- Front end of a closed servo motor: fixes it to the machine and carries the front bearing. 6,000 a year.
- Datum: mounting face z = 0 on the shaft axis, z towards the motor.
- Machine side: 130 mm square, pilot 110 h7 from z −5 to 0, four M8 screws on a 145 circle at 45°.
- Motor housing: a cross 130 mm over all with 83 mm arms, round a 129 mm barrel; joint face at z 14, bore 122 H7, 1.5 mm O-ring. Four M5 cap screws enter it from the front at (35.5, 58.5) and its quarter turns; their 5 mm heads must stay behind the mounting face.
- Bearing: 52 outside, z 5.5 to 20.5. A clamp ring behind it is drawn up by three M4 screws on a 73 circle and must touch the bearing alone. The screws enter from the pilot face, and their holes lead inside: each 4 mm head sits on a 1 mm bonded seal that keeps coolant out, and must stay behind that face.
- Shaft seal: 40 outside, 7 wide, from z −4.5.
- Loads: 1,110 N radial at the bearing, 350 N towards the motor, 30 N m.
- Coolant splash.

Six thousand a year pays for a die, so the flange is cast in A380 and turned where it fits something. Pilot, seal bore, bearing seat and spigot are turned surfaces.

The spigot is 121.96 mm across and 6 mm long, with the O-ring groove in it. The bearing seat ends at z 20.2, so the outer ring stands 0.3 mm proud and the clamp ring cannot rest on the hub.

A solid centre would cast badly. Six pockets, 7.5 mm deep, are cored between 6 mm spokes in the pilot face, and the back is hollowed to leave a 4 mm web behind them. Six ribs join the hub to the rim and carry the bearing load outwards.

The housing screws sit in edge notches 7.5 mm deep, which puts their heads 2.5 mm below the mounting face. The M8 screws get 9 mm holes. Edges that a hand meets are broken by 0.3 mm.

The part in build123d (millimetres):

```python
"""Front flange."""

from math import cos, radians, sin, tan
from build123d import *

STOCK = 0.6  # on cast faces that are machined
DRAFT = 1  # outside
CORE_DRAFT = 2.5  # inside
ROOT_R = 0.6  # inside corners of castings
LEAD_IN = 0.5
EDGE_BREAK = 0.3  # on machined edges that a hand meets
CLEARANCE = {2: 2.2, 3: 3.4, 4: 4.5, 5: 5.5}
FRAME = 130
BLOCK_W = 83  # each arm of the cross
FLANGE_T = 14
TIE_X, TIE_Y = 35.5, 58.5
TIES = [(TIE_X, TIE_Y), (-TIE_Y, TIE_X), (-TIE_X, -TIE_Y), (TIE_Y, -TIE_X)]
STATOR_SEAT_D = 122
SPIGOT_L, SPIGOT_PLAY = 6, 0.04
GLAND_FROM = 1.8
GLAND_W = 2.2
GLAND_DEPTH = 1.2
RIM_BORE, RIM_WALL, WEB_T, RIB_T, BOSS_D = 112, 2.8, 4, 3.5, 9  # inside the end plates
CORNER_D, CORNER_R = 162, 15
PILOT_D, PILOT_H = 110, 5
MOUNT_PCD, MOUNT_D = 145, 9
NOTCH_W, NOTCH_DEPTH = 11.5, 7.5
RING_D, RING_DEPTH = 86, 0.5  # vee groove in the pilot's face
POCKET_ID, POCKET_OD, POCKET_FLOOR, SPOKE_W, POCKET_R = 47, 72, 2.5, 6, 2.5
RETAINER_PCD, RECESS_D, RECESS_FLOOR = 73, 10, 0.5
SEAL_OD = 40
SEAL_W = 7
SEAL_AT = -4.5
SEAL_BACK_D, RELIEF_D = 36, 45
FRONT_BEARING, FRONT_BEARING_AT = (25, 52, 15), 5.5  # 6205
FRONT_HUB_D = 61
CORNER_CORES = [(39.5, 50, 3, 8), (45, 45, 3, 8), (45, 60, 4, 6), (60, 45, 4, 6)]  # x, y, across, deep: in the back, clear of the M8 screws' heads
RETAINER_AT = FRONT_BEARING_AT + FRONT_BEARING[2]
FRONT_HUB_END = RETAINER_AT - 0.3  # the retainer bears on the outer ring alone; its screws take 1.2 N m


def polar(r, angle):
    return r * cos(radians(angle)), r * sin(radians(angle))


def circle_of(d, count, start=0):
    return [polar(d / 2, start + 360 * k / count) for k in range(count)]


def lean(height, angle=CORE_DRAFT):
    return height * tan(radians(angle))


MOUNTS = circle_of(MOUNT_PCD, 4, 45)
RETAINER_SCREWS = circle_of(RETAINER_PCD, 3)


def outline(points, plane=Plane.XY):
    """A closed outline through (x, y) or (x, y, corner radius)."""
    with BuildSketch(plane) as sketch:
        area = sum(a[0] * b[1] - b[0] * a[1] for a, b in zip(points, points[1:] + points[:1]))
        Polygon(*[p[:2] for p in (points if area > 0 else points[::-1])], align=None)
        for x, y, radius in (p for p in points if len(p) == 3):
            fillet(sketch.vertices().sort_by_distance((x, y, 0))[0], radius)
    return sketch.sketch


def section(points):
    """The half section (r, z) of a round piece."""
    return outline(points, Plane.XZ)


def deburred_hole(d, length):
    """A through hole above z = 0, with both mouths broken."""
    r = d / 2
    with BuildPart() as hole:
        revolve(section([(0, 0), (r + EDGE_BREAK, 0), (r, EDGE_BREAK), (r, length - EDGE_BREAK), (r + EDGE_BREAK, length), (0, length)]), Axis.Z)
    return hole.part


def boss(d, z0, z1, draft=1.5):
    """A cast boss or core pin, d across at its free end z1."""
    with BuildPart() as part:
        revolve(section([(0, z0), (d / 2 + lean(abs(z1 - z0), draft), z0), (d / 2, z1), (0, z1)]), Axis.Z)
    return part.part


def rib(r0, r1, z0, z1):
    """A cast rib along X, with its free edge at z1."""
    root = RIB_T / 2 + lean(abs(z1 - z0), 1.5)
    with BuildPart() as part:
        extrude(outline([(-root, z0), (root, z0), (RIB_T / 2, z1), (-RIB_T / 2, z1)], Plane.YZ.offset(r0)), r1 - r0, dir=(1, 0, 0))
    return part.part


def inside_corners(part):
    """The sharp edges along which two faces of a piece form a hollow."""
    normals = {}
    for face in part.faces():
        for edge in face.edges():
            normals.setdefault(edge, []).append(face.normal_at(edge @ 0.5))
    return ShapeList(edge for edge, sides in normals.items() if sides[0].cross(sides[-1]).dot(edge % 0.5) < -0.4)


def face_rim(part, plane):
    """The outer edges of the machined face that lies in a plane."""
    return part.faces().filter_by(plane).filter_by(lambda face: plane.contains(face.center(), 0.001)).sort_by(SortBy.AREA)[-1].outer_wire().edges()


def spigot(bore, face, way):
    """The turned line of a spigot, from its tip to the joint face; way is the side it stands on."""
    r, tip = (bore - SPIGOT_PLAY) / 2, face + way * SPIGOT_L
    near, far, root = face + way * GLAND_FROM, face + way * (GLAND_FROM + GLAND_W), bore / 2 - GLAND_DEPTH
    return [(r - LEAD_IN, tip), (r, tip - way * LEAD_IN), (r, far), (root, far), (root, near), (r, near), (r, face)]


def spigot_cut(bore, face, way):
    """The stock that is turned off a spigot and its joint face."""
    tip = face + way * SPIGOT_L
    return section([(RIM_BORE / 2 - 1, tip + way), (RIM_BORE / 2 - 1, tip), *spigot(bore, face, way), (FRAME, face), (FRAME, tip + way)])


def cast_spigot(bore, face, way, inside):
    tip, root, r = face + way * (SPIGOT_L + STOCK), face + way * STOCK, bore / 2 + STOCK
    return section([(inside - 1, root), (r + lean(SPIGOT_L, DRAFT), root), (r, tip), (inside - 1, tip)])


def lug_pocket(z0, z1, reach):
    """Cores out a corner of the cross, where the housing covers it; open at z0."""
    with BuildPart() as part:
        for z in (z0, z1):
            less = lean(abs(z - z0))
            with BuildSketch(Plane.XY.offset(z)) as pocket:
                Rectangle(FRAME / 2 - 3.6 - less, reach - less, align=Align.MIN)
                Circle(STATOR_SEAT_D / 2 + 1 + less, mode=Mode.SUBTRACT)
                fillet(pocket.vertices(), 1.2 - less)
        loft(ruled=True)
    return part.part


def lug_pockets(z0, z1, reach=BLOCK_W / 2 - 2.5, beside_screw=BLOCK_W / 2 - 2.5):
    pair = lug_pocket(z0, z1, reach), lug_pocket(z0, z1, beside_screw).mirror(Plane.XZ)
    return [pocket.rotate(Axis.Z, 90 * k) for pocket in pair for k in range(4)]


def lobe(w, r0, r1, z0, z1):
    """A cast boss drawn out along X into a wall, w wide at its free end z1."""
    with BuildPart() as part:
        for z, wide in ((z0, w + 2 * lean(abs(z1 - z0), 1.5)), (z1, w)):
            with BuildSketch(Plane.XY.offset(z)):
                with Locations(((r0 + r1) / 2, 0)):
                    SlotCenterToCenter(r1 - r0, wide)
        loft(ruled=True)
    return part.part


FLANGE_PARTING = FLANGE_T + STOCK
FLANGE_SHUT = SEAL_AT + SEAL_W + 1
SEAL_BORE = [(SEAL_OD / 2 + LEAD_IN, -PILOT_H), (SEAL_OD / 2, LEAD_IN - PILOT_H), (SEAL_OD / 2, SEAL_AT + SEAL_W), (SEAL_BACK_D / 2, SEAL_AT + SEAL_W)]
FRONT_SEAT = [(FRONT_BEARING[1] / 2 + LEAD_IN, FRONT_HUB_END), (FRONT_BEARING[1] / 2, FRONT_HUB_END - LEAD_IN), (FRONT_BEARING[1] / 2, FRONT_BEARING_AT),
              (RELIEF_D / 2, FRONT_BEARING_AT), (RELIEF_D / 2, FRONT_BEARING_AT - 1), (SEAL_BACK_D / 2, FRONT_BEARING_AT - 1)]
PILOT = [(PILOT_D / 2 - LEAD_IN, -PILOT_H), (PILOT_D / 2, LEAD_IN - PILOT_H), (PILOT_D / 2, 0)]


def flange_outline():
    with BuildSketch() as plate:
        Rectangle(FRAME, FRAME)
        Circle(CORNER_D / 2, mode=Mode.INTERSECT)
        fillet(plate.vertices(), CORNER_R)
    return plate.sketch


def flange_notches():
    with BuildSketch() as notches:
        with PolarLocations(0, 4), Locations((TIE_X, TIE_Y + NOTCH_W / 2)):
            SlotCenterToCenter(NOTCH_W, NOTCH_W, rotation=90)
    return notches.sketch


def pocket_outline(less=0):
    """A pocket between two spokes, pared back round the screw in the first."""
    with BuildSketch() as pocket:
        Circle(POCKET_OD / 2 - less)
        Circle(POCKET_ID / 2 + less, mode=Mode.SUBTRACT)
        split(bisect_by=Plane.XZ.offset(-SPOKE_W / 2 - less), keep=Keep.BOTTOM)
        split(bisect_by=Plane(origin=(*polar(SPOKE_W / 2 + less, -30), 0), z_dir=(*polar(1, -30), 0)))
        with Locations(RETAINER_SCREWS[0]):
            Circle(RECESS_D / 2 + 1.2 + less, mode=Mode.SUBTRACT)
        fillet(pocket.vertices(), POCKET_R - less)
    return pocket.sketch


def front_pocket(front):
    with BuildPart() as part:
        for z in (front, POCKET_FLOOR):
            with BuildSketch(Plane.XY.offset(z)):
                add(pocket_outline(lean(z + PILOT_H)))
        loft(ruled=True)
        fillet(part.faces().sort_by(Axis.Z)[-1].edges(), 1)
    return part.part


def cast_front_flange():
    front, hub_end, hub_r, rim_r = -PILOT_H - STOCK, FRONT_HUB_END + STOCK, FRONT_HUB_D / 2, STATOR_SEAT_D / 2 - RIM_WALL
    seal_r, back_r, seat_r, floor = SEAL_OD / 2 - STOCK, SEAL_BACK_D / 2 - STOCK, FRONT_BEARING[1] / 2 - STOCK, POCKET_FLOOR + WEB_T
    with BuildPart() as part:
        extrude(Pos(Z=FLANGE_PARTING) * flange_outline(), -FLANGE_T - 2 * STOCK, taper=DRAFT)
        add(boss(PILOT_D + 2 * STOCK, -STOCK, front))
        revolve(cast_spigot(STATOR_SEAT_D, FLANGE_T, 1, rim_r), Axis.Z)
        add(boss(FRONT_HUB_D + 2, FLANGE_T, hub_end))
        # the hollow back
        revolve(section([(hub_r, hub_end + 1), (hub_r + lean(15), floor, 1.5), (POCKET_OD / 2 + 3, floor, 2), (POCKET_OD / 2 + 4, 0.5, 1.5),
                         (PILOT_D / 2 - 2.5, 0.5, 2), (rim_r - 0.3, 4.5, 2), (rim_r + 0.2, hub_end + 1)]), Axis.Z, mode=Mode.SUBTRACT)
        with PolarLocations(0, 6):
            add(rib(hub_r - 1, rim_r + 1, 0, FLANGE_T - 2))
        with Locations(*RETAINER_SCREWS):
            add(boss(RECESS_D + 5, 0, RECESS_FLOOR + 3))
        with PolarLocations(0, 3):
            add(lobe(BOSS_D, hub_r, RETAINER_PCD / 2, 0, hub_end))
        add(lug_pockets(FLANGE_PARTING, FLANGE_T / 2, BLOCK_W / 2 - 0.3, TIE_X - NOTCH_W / 2 - 1.5), mode=Mode.SUBTRACT)
        for x, y, d, deep in CORNER_CORES:
            with PolarLocations(0, 4), Locations((x, y)):
                add(boss(d, FLANGE_PARTING, FLANGE_PARTING - deep, CORE_DRAFT), mode=Mode.SUBTRACT)
        # cored centre
        revolve(section([(0, front), (seal_r + 0.2, front), (seal_r - 0.2, SEAL_AT + SEAL_W - STOCK), (back_r, SEAL_AT + SEAL_W - STOCK), (back_r - 0.1, FLANGE_SHUT),
                         (back_r, FRONT_BEARING_AT + STOCK), (seat_r - 0.3, FRONT_BEARING_AT + STOCK), (seat_r + 0.3, hub_end), (0, hub_end)]), Axis.Z, mode=Mode.SUBTRACT)
        # six pockets between the spokes, and the recesses of the retainer screws
        pocket = front_pocket(front)
        with PolarLocations(0, 3):
            add([pocket, pocket.mirror(Plane.XZ)], mode=Mode.SUBTRACT)
        with Locations(*RETAINER_SCREWS):
            add(boss(RECESS_D - 0.2, front, RECESS_FLOOR), mode=Mode.SUBTRACT)
            add(boss(CLEARANCE[4] - 1.2, RECESS_FLOOR, RECESS_FLOOR + 10), mode=Mode.SUBTRACT)
        # notches for the flange screws, cores for the mounting holes
        extrude(Pos(Z=-STOCK) * flange_notches(), NOTCH_DEPTH + STOCK, taper=CORE_DRAFT, mode=Mode.SUBTRACT)
        with Locations(*MOUNTS):
            add(boss(MOUNT_D - 1.1, -STOCK, FLANGE_PARTING, DRAFT), mode=Mode.SUBTRACT)
        with Locations(*TIES):
            add(boss(CLEARANCE[5] - 1, NOTCH_DEPTH, FLANGE_PARTING), mode=Mode.SUBTRACT)
        fillet(inside_corners(part.part).filter_by(lambda edge: edge.length < 3 * STATOR_SEAT_D), ROOT_R)  # all but the spigot's, which is turned
    return part.part


with BuildPart() as part:
    add(cast_front_flange())
    revolve(spigot_cut(STATOR_SEAT_D, FLANGE_T, 1), Axis.Z, mode=Mode.SUBTRACT)
    # pilot, mounting face, seal bore, bearing seat and hub face
    revolve(section([(0, -PILOT_H - 1), (FRAME, -PILOT_H - 1), (FRAME, 0), *PILOT[::-1], *SEAL_BORE, *FRONT_SEAT[::-1],
                     (RIM_BORE / 2 - 5, FRONT_HUB_END), (RIM_BORE / 2 - 5, FRONT_HUB_END + 1), (0, FRONT_HUB_END + 1)]), Axis.Z, mode=Mode.SUBTRACT)
    revolve(section([(RING_D / 2 - RING_DEPTH, -PILOT_H), (RING_D / 2 + RING_DEPTH, -PILOT_H), (RING_D / 2, RING_DEPTH - PILOT_H)]), Axis.Z, mode=Mode.SUBTRACT)
    # both rims of the plate, and the mouths of the pockets and recesses
    spokes = part.faces().filter_by(Plane.XY).group_by(Axis.Z)[0].sort_by(SortBy.AREA)[0]
    mouths = spokes.inner_wires().sort_by(SortBy.LENGTH)[:-1].edges()
    chamfer(face_rim(part, Plane.XY) + face_rim(part, Plane.XY.offset(FLANGE_T)) + mouths, EDGE_BREAK)
    with Locations(*MOUNTS):
        add(deburred_hole(MOUNT_D, FLANGE_T), mode=Mode.SUBTRACT)
    with Locations(*TIES):
        Hole(CLEARANCE[5] / 2)
    with Locations(*RETAINER_SCREWS):
        Hole(CLEARANCE[4] / 2)

result = part.part
```
